This part takes the knee drive's torque, 54 N m at peak, to the shank of a walking exoskeleton. One version must serve both legs; 120 a year.

Datum: the knee axis and the lower face of the drive's spring disc, heights outward. The disc is 69.99 mm across and seats on its rim, outside radius 28. Its arms, inside radius 24.8, must turn freely. Six M4 screws on a 63 circle, the first at 30° from straight up, go through into the hub. A 3 mm dowel stands at 0°. The hub starts at +2.2 and the housing at +4.

The shank's channel is 55 wide. It pivots on two 8 mm shoulder screws, 72 below the axis at +14, and is clamped by two M6 screws 94 below at +26. It must lean 3° outward and 4° inward.

An 8 mm stop pin on the housing, at radius 51 and 36° from straight up, ends at -3. It lies on opposite sides in the two legs. Travel is 2° over-straight to 112° bent. At full bend the arm must clear the housing's sides, which stand 41 either side of the axis; past 90° the drive gives no bending torque. Clothes brush the inner side.

I mill it from 7075-T6 as a 7 mm plate with a fork. The plate has a recess 2 deep for the disc's rim, and a deeper one inside it that leaves the spring's arms 2 mm of room over a 3 mm floor.

The stop pin meets a hollow in the upper tab when the knee is straight, and one in the neck when it is bent. That sets their half widths at 25.5 and 24. Both are symmetric, so the arm fits either leg. Between the hollows the neck is 46 wide: 54 N m on 46 x 7 gives about 22 MPa. A 1.5 mm flange covers the gap at the pin, to keep clothes and fingers out. The pin reaches radius 55: a flange that ended at 53 would leave 7.5 mm open between its edge and the housing, enough for a fingertip. So it reaches radius 57 and carries a rim from radius 55.5 to 57, from tab to neck on both sides and as high as the plate's upper face. The rim passes the pin with 0.5 mm, and leaves 2 mm where the housing lies over it. The housing's lower end is round, radius 50, and beside it 5.9 mm stay open (5.5 across, 2 in height) until the housing has a lip there. I ask its designer for one 1.5 thick, level with the housing's lower face and out to radius 57: that leaves 2 mm there too. The cheeks clear the lip by 11, and the shank's channel, which starts 61 from the axis, by 3 when it leans.

The cheeks are 7.85 thick and 55.1 apart. At full bend they pass the housing with 3 mm to spare. The clamp holes are 9.1 for an M6 screw; at 25 mm from the pivot that play is the 7° of lean. The M4 heads sit 2 mm under the surface. It is tumbled and anodised.

The part in build123d (millimetres):

```python
"""Knee arm. X runs up from the knee axis, Z outward. The disc's lower face is at z = 3, so each Z is 3 more than the brief's height."""

import math
from dataclasses import dataclass
from build123d import *

KNEE_RANGE = (-2, 112)
TILT_RANGE = (-3, 4)
ARM_Z = -2
ARM_TOP = 5
SPRING_Z = 3
PILOT_PLAY = 0.005  # the spring disc's radius is so much under 35
STOP_R = 51
STOP_ANGLE = 36
STOP_D = 8
STOP_SEAT = 1
GUARD_T = 1.5  # of the flange, and of the rim outside the pin
ARM_R, TAB_R, ARM_FLOOR = 42, 57, 1
SPRING_R = 35 - PILOT_PLAY
SPRING_RADII = (12, 15.2, 17.8, 22.2, 24.8, 28)
OUTPUT_R = 31.5
PIVOT, TILT_CLAMP = (-72, 17), (-94, 29)  # X and Z
CHEEK_TOP, CHEEK_IN, CHEEK_OUT, ARM_END = -62, 27.55, 35.4, -76
UP, DOWN = (0, 0, 1), (0, 0, -1)
PITCH = {2.5: 0.45, 3: 0.5, 4: 0.7, 5: 0.8, 6: 1, 8: 1.25}
DRILL_POINTS = {"drill": 118, "tap": 140, "ream": 140}


def polar(r, angle, x=0):
    return x + r * math.cos(math.radians(angle)), r * math.sin(math.radians(angle))


def circle_of(d, count, first=0):
    return [polar(d / 2, first + 360 * k / count) for k in range(count)]


def level(points, z):
    return [(x, y, z) for x, y in points]


OUTPUT_BOLTS = circle_of(2 * OUTPUT_R, 6, 30)
CLOCK_PIN = [(OUTPUT_R, 0)]


@dataclass(frozen=True)
class Holes:
    """Like holes: their mouths, the way in, size and depth. kind: drill, flat, ream, tap, chamfer or seat (bored)."""
    at: list
    along: tuple
    d: float
    depth: float
    kind: str = "drill"
    blind: bool = False
    sink: float = 0  # diameter of the countersink or lead-in
    counterbore: tuple = ()

    @property
    def pitch(self):
        return PITCH[self.d] if self.kind == "tap" else 0

    @property
    def core(self):
        """A stock drill, which leaves a reamer 0.2 or 0.25."""
        if self.kind == "ream":
            return round(round(self.d, 1) - (0.25 if self.d > 13 else 0.2), 2)
        return round(self.d - self.pitch, 2)

    @property
    def drilled(self):
        return self.depth + (1 if self.kind == "ream" else 2 * self.pitch) * self.blind

    def profile(self):
        r, core = self.d / 2, self.core / 2
        mouth = [(self.sink / 2, 0), (r, self.sink / 2 - r)] if self.sink else [(r, 0)]
        if self.counterbore:
            mouth = [(self.counterbore[0] / 2, 0), (self.counterbore[0] / 2, self.counterbore[1]), (r, self.counterbore[1])]
        run_out = [(core, self.depth), (core, self.drilled)] if self.drilled > self.depth else []
        point = core / math.tan(math.radians(DRILL_POINTS[self.kind] / 2)) if self.blind and self.kind in DRILL_POINTS else 0
        return [(0, 0), *mouth, (r, self.depth), *run_out, (0, self.drilled + point)]


def turned(profile):
    """A solid of revolution about Z from (radius, z) corners."""
    with BuildPart() as part:
        with BuildSketch(Plane.XZ):
            with BuildLine():
                Polyline(*profile, close=True)
            make_face()
        revolve(axis=Axis.Z)
    return part.part


def ring(bore, outside, z0, z1):
    return turned([(bore / 2, z0), (outside / 2, z0), (outside / 2, z1), (bore / 2, z1)])


def drills(table):
    """What a table of holes takes away."""
    return [Plane(origin=at, z_dir=holes.along).location * turned(holes.profile()) for holes in table for at in holes.at]


def outline(corners):
    """A face through (x, y, corner radius)."""
    with BuildSketch() as sketch:
        with BuildLine():
            points = [c[:2] for c in corners]
            clockwise = sum(a[0] * b[1] - a[1] * b[0] for a, b in zip(points, points[1:] + points[:1])) < 0
            Polyline(*(points[::-1] if clockwise else points), close=True)
        make_face()
        for x, y, r in corners:
            if r:
                fillet(sketch.vertices().sort_by_distance((x, y, 0))[0], r)
    return sketch.sketch


def oblong(x0, x1, y0, y1, r=0):
    return outline([(x0, y0, r), (x1, y0, r), (x1, y1, r), (x0, y1, r)])


def symmetric(half):
    """Corners on the +Y side, followed by their mirror images."""
    return [*half, *[(x, -y, r) for x, y, r in half[::-1]]]


def slab(face, z0, z1, plane=Plane.XY):
    """A sketch extruded between two levels."""
    with BuildPart() as part:
        with BuildSketch(plane.offset(z0)):
            add(face)
        extrude(amount=z1 - z0)
    return part.part


def both_walls(points, half, *sizes, **more):
    """The same holes at (X, Z) from the front and from the rear."""
    return [Holes([(x, side * half, z) for x, z in points], (0, -side, 0), *sizes, **more) for side in (1, -1)]


TILT_ARM = math.dist(PIVOT, TILT_CLAMP)
TILT_HOLE = round(6 + TILT_ARM * math.radians(TILT_RANGE[1] - TILT_RANGE[0]), 1)  # the clamp screw's play in it is the range
TILT_HOLE_AT = Vector(PIVOT) + (Vector(TILT_CLAMP) - Vector(PIVOT)).rotate(Axis.Z, sum(TILT_RANGE) / 2)
ARM_HOLES = [Holes(level(OUTPUT_BOLTS, ARM_Z), UP, 4.5, SPRING_Z - ARM_Z, sink=9 - 2 * ARM_Z), Holes(level(CLOCK_PIN, SPRING_Z), DOWN, 3.1, SPRING_Z - ARM_Z),
             Holes([(PIVOT[0], CHEEK_OUT, PIVOT[1])], (0, -1, 0), 8, 2 * CHEEK_OUT, "ream", sink=8.8),
             Holes([(PIVOT[0], -CHEEK_OUT, PIVOT[1])], (0, 1, 0), 8, 1, "chamfer", sink=8.8),
             *both_walls([(TILT_HOLE_AT.X, TILT_HOLE_AT.Y)], CHEEK_OUT, TILT_HOLE, CHEEK_OUT - CHEEK_IN)]
CHEEK = [(CHEEK_TOP, ARM_Z, 0), (CHEEK_TOP, 24, 9), (-90, 38, 9), (-103, 38, 8), (-103, 22, 9), (-82, ARM_Z, 0)]
span = KNEE_RANGE

stops = [polar(STOP_R, STOP_ANGLE + end) for end in span]
tab, neck = [y - STOP_D / 2 + STOP_SEAT for _, y in stops]
with BuildPart() as arm:
    with BuildSketch(Plane.XY.offset(ARM_Z)) as plan:
        add(oblong(0, TAB_R, -tab, tab))
        Circle(TAB_R, mode=Mode.INTERSECT)
        Circle(ARM_R)
        add(outline(symmetric([(0, neck, 0), (-54, neck, 7), (CHEEK_TOP, CHEEK_OUT, 0), (ARM_END, CHEEK_OUT, 0)])))
        fillet([v for v in plan.vertices() if abs(math.hypot(v.X, v.Y) - ARM_R) < 0.01 and abs(v.Y) > 1], 3.5)
        with Locations(*[(x, side * (y + 0.25)) for x, y in stops for side in (1, -1)]):
            Circle(STOP_D / 2 + 0.25, mode=Mode.SUBTRACT)
    extrude(amount=ARM_TOP - ARM_Z)
    with BuildSketch(Plane.XY.offset(ARM_Z)) as guard:  # keeps fingers and clothes out of the stop
        Circle(TAB_R)
        add(oblong(CHEEK_TOP, 0, -CHEEK_OUT, CHEEK_OUT))
        fillet(guard.vertices().filter_by_position(Axis.X, -TAB_R, -1), 12)
    extrude(amount=ARM_TOP - ARM_Z)
    with BuildSketch(Plane.XY.offset(ARM_Z + GUARD_T)) as way:  # the pin's way from tab to neck: the flange is its floor, the rim its outer wall
        Circle(TAB_R - GUARD_T)
        add(plan.sketch_local, mode=Mode.SUBTRACT)
        fillet([v for v in way.vertices() if abs(math.hypot(v.X, v.Y) - TAB_R + GUARD_T) < 0.01], 2)
    extrude(amount=ARM_TOP - ARM_Z - GUARD_T, mode=Mode.SUBTRACT)
    add(ring(0, 2 * SPRING_R + 0.06, SPRING_Z, ARM_TOP), mode=Mode.SUBTRACT)  # seat of the spring's rim
    add(ring(0, 2 * SPRING_RADII[-2] + 2, ARM_FLOOR, SPRING_Z), mode=Mode.SUBTRACT)  # clear of its arms
    for side in (1, -1):
        add(slab(outline(CHEEK), side * CHEEK_IN, side * CHEEK_OUT, Plane.XZ))
    add(slab(oblong(CHEEK[-1][0], ARM_END, -CHEEK_IN, CHEEK_IN), ARM_Z, ARM_TOP))
    add(slab(oblong(-110, ARM_END, -CHEEK_IN, CHEEK_IN, 6), ARM_Z, ARM_TOP), mode=Mode.SUBTRACT)
    add(drills(ARM_HOLES), mode=Mode.SUBTRACT)

result = arm.part
```
